Under each motor of a racing quadcopter, a small cage grips the tips of two arms. This part is the cage's floor. Positions are from the motor axis, x outward, in mm.

- Two 6 mm posts stand on it at (7.8, ±9.8), tapped M3.
- A block stands on it, tapped M3 at (-16, 0).
- The arms' lower edges rest on it, converging outward, and end near x -7. Under full thrust they press down with up to 32 N at about x -11.
- A key must pass through on the motor axis to reach a shaft screw above.
- The underside should be smooth, so that gate cloth and nets don't catch.
- It hangs at the end of an arm: keep it light.
- Quantity: 6,000 a year.

A smooth underside means countersunk M3 screws, and these set the thickness. The countersink is 1.76 mm deep, so a 2.5 mm plate keeps 0.7 mm of straight hole under the head; 2 mm would keep only 0.2 mm.

Between the block's screw and the posts, 32 N at x = -11 bends the plate with 32 x 5 x 18.8 / 23.8 = 126 N mm. Beside the window 14.7 mm of width remains, so stress is about 8 MPa. Phenolic laminate carries that, and routing cuts the outline without a special tool.

The tapered window runs from x = -11 to 4 mm. It gives the key its way to the shaft screw and saves about half a gram. The plate's sides run straight between the radii around posts and heel, and the outer end is hollowed by 1.5 mm between the posts.

CAD program (build123d, mm):

```python
"""Cage plate."""

import math
from build123d import *

def tan(degrees):
    return math.tan(math.radians(degrees))


CLEAR_M3 = 3.2
SINK_M3 = 6.72
POST_AT = (7.8, 9.8)
CAGE_R = 4.3
CAGE_HEEL, CAGE_HEEL_R = (-18.5, 6.5), 3
WEDGE_SCREW_X = -16
CAGE_HOLLOW = (30, 1.5)  # radius and depth of the scallop in the lower plate's end
CAGE_PLATE_T, CAGE_WINDOW = 2.5, [(-11, -3.5), (4, -7), (4, 7), (-11, 3.5)]


def outline(points):
    """A polygon where it is drawn, facing up whichever way round its corners are given."""
    area = sum(a[0] * b[1] - b[0] * a[1] for a, b in zip(points, [*points[1:], points[0]]))
    return Face(Wire.make_polygon([(*p, 0) for p in (points if area > 0 else points[::-1])]))


def both_sides(half):
    return [*half, *[(x, -y) for x, y in reversed(half)]]


def rounded(points, radius):
    face = outline(points)
    return face.fillet_2d(radius, face.vertices())


POSTS = both_sides([POST_AT])


def cage_outline(hollow_end):
    """Round corners about the posts and at the heel; the lower plate's outer end is hollowed."""
    flare = math.degrees(math.atan2(POST_AT[1] + CAGE_R - CAGE_HEEL[1] - CAGE_HEEL_R, POST_AT[0] - CAGE_HEEL[0]))
    end, heel = POST_AT[0] + CAGE_R, CAGE_HEEL[0] - CAGE_HEEL_R
    corners = [(end, POST_AT[1] + CAGE_R / tan(45 - flare / 2)), (heel, CAGE_HEEL[1] + CAGE_HEEL_R * tan(45 - flare / 2))]
    with BuildSketch() as plan:
        add(outline(both_sides(corners)))
        fillet(plan.vertices().group_by(Axis.X)[0], CAGE_HEEL_R)
        fillet(plan.vertices().group_by(Axis.X)[-1], CAGE_R)
        if hollow_end:
            with Locations((end + CAGE_HOLLOW[0] - CAGE_HOLLOW[1], 0)):
                Circle(CAGE_HOLLOW[0], mode=Mode.SUBTRACT)
    return plan.sketch


def cage_window():
    return rounded(CAGE_WINDOW, 2)


with BuildPart() as plate:
    with BuildSketch():
        add(cage_outline(True))
        add(cage_window(), mode=Mode.SUBTRACT)
    extrude(amount=CAGE_PLATE_T)
    with Locations(Plane.XY.reverse()), Locations(*POSTS, (WEDGE_SCREW_X, 0)):
        CounterSinkHole(CLEAR_M3 / 2, SINK_M3 / 2, counter_sink_angle=90)

result = plate.part
```
